A robot talks to technicians through two small speakers on its chest. Each needs a cap that protects it from fingers and pens.

- The speaker has a flat round flange, 39 mm in diameter, 1.5 mm high, with a slightly rounded rim. The cap sits on it, centred.
- A trim stands 20 mm from the speaker's centre on one side, so the cap may not reach past the flange.
- It may rise 8 mm above the flange.
- Nothing thicker than 2 mm may pass.
- Speech from a 2 W speaker must pass.
- Used indoors, wiped clean, seen from close by.

200 a year.

At 200 a year a small domed cap isn't worth a mould. It is printed in PA12, then filled and painted.

The cap is 32 mm in diameter, so it stays on the flat of the 39 mm flange and inside its rounded rim. The edge is 1.5 mm high and the top a shallow dome, 5 mm at the middle. The underside is flat and is glued to the flange.

Seventeen holes of 1.5 mm let the sound out: one in the middle, six on an 11 mm circle and ten on a 21 mm circle. A 2 mm pin can't enter them.

Their open area is 17 × 1.77 = 30 mm², about 4% of the face, and the middle hole is 5 mm long. That protects well but muffles the speaker, so loudness has to be tested. Paint must also be kept out of the holes.

CAD program (CadQuery, mm):

```python
"""Speaker grille."""

import math
import cadquery as cq


def polar(centre, r, degrees):
    return centre[0] + r * math.cos(math.radians(degrees)), centre[1] + r * math.sin(math.radians(degrees))


def ring_of(diameter, count, start=45):
    return [polar((0, 0), diameter / 2, start + 360 * k / count) for k in range(count)]


def rods(d, points, z0, z1):
    return cq.Workplane("XY", origin=(0, 0, z0)).pushPoints(points).circle(d / 2).extrude(z1 - z0)


def make_speaker_grille():
    """A shallow dome."""
    r, edge, high = 16, 1.5, 5
    rise = high - edge
    dome = (r**2 + rise**2) / (2 * rise)  # radius of the sphere
    half_way = polar((0, high - dome), dome, 90 - math.degrees(math.asin(r / dome)) / 2)
    grille = (
        cq.Workplane("XZ")
        .moveTo(0, high)
        .lineTo(0, 0)
        .lineTo(r, 0)
        .lineTo(r, edge)
        .threePointArc(half_way, (0, high))
        .close()
        .revolve(360, (0, 0), (0, 1))
    )
    return grille.cut(rods(1.5, [(0, 0), *ring_of(11, 6), *ring_of(21, 10)], 0, high))


result = make_speaker_grille()
```
